This is the middle layer of a robot vacuum's filter: it catches the dust that passes a coarse mesh, before it clogs the fine pleated element. It lies in a basket of 46 by 96 mm at the mouth, whose walls draw in to 45.8 by 95.8 mm at this layer, on the mesh, whose top is 0.5 mm above the basket's floor, and under the pleated element, which starts at 3.5 mm. The fan has only 1,200 Pa to spend on the whole air path, the owner takes the layer out to clean it, and 100,000 are needed each year.

The layer has to stop dust without costing much suction, so it is open-cell polyurethane foam, which air crosses over its whole face. A closed-cell foam would block the flow. It can also be shaken out or washed and put back.

It is 3 mm thick, which fills the space between mesh and pleated element and holds the mesh flat without lifting the element.

In plan it measures 46.4 by 96.4 mm, 0.3 mm larger on each side than the basket is at this depth. The slight squeeze keeps its edges against the walls, so dust cannot pass round it, and it stays in place when the basket is turned over. The corners have a radius of 0.6 mm. A plain rectangle is cut from sheet on a steel-rule die, and needs no marking because it fits either way up.

The part in CadQuery (millimetres):

```python
"""Filter foam."""

import cadquery as cq

BIN_FRONT = -40
DUST_BACK = -126
FILTER_X = (BIN_FRONT + DUST_BACK) / 2
FILTER_L = 50
FILTER_W = 100

INSET = 1.8
THICKNESS = 3

result = (
    cq.Workplane("XY", origin=(FILTER_X, 0, 0))
    .rect(FILTER_L - 2 * INSET, FILTER_W - 2 * INSET)
    .extrude(THICKNESS)
    .edges("|Z")
    .fillet(max(2 - INSET, 0.6))
)
```
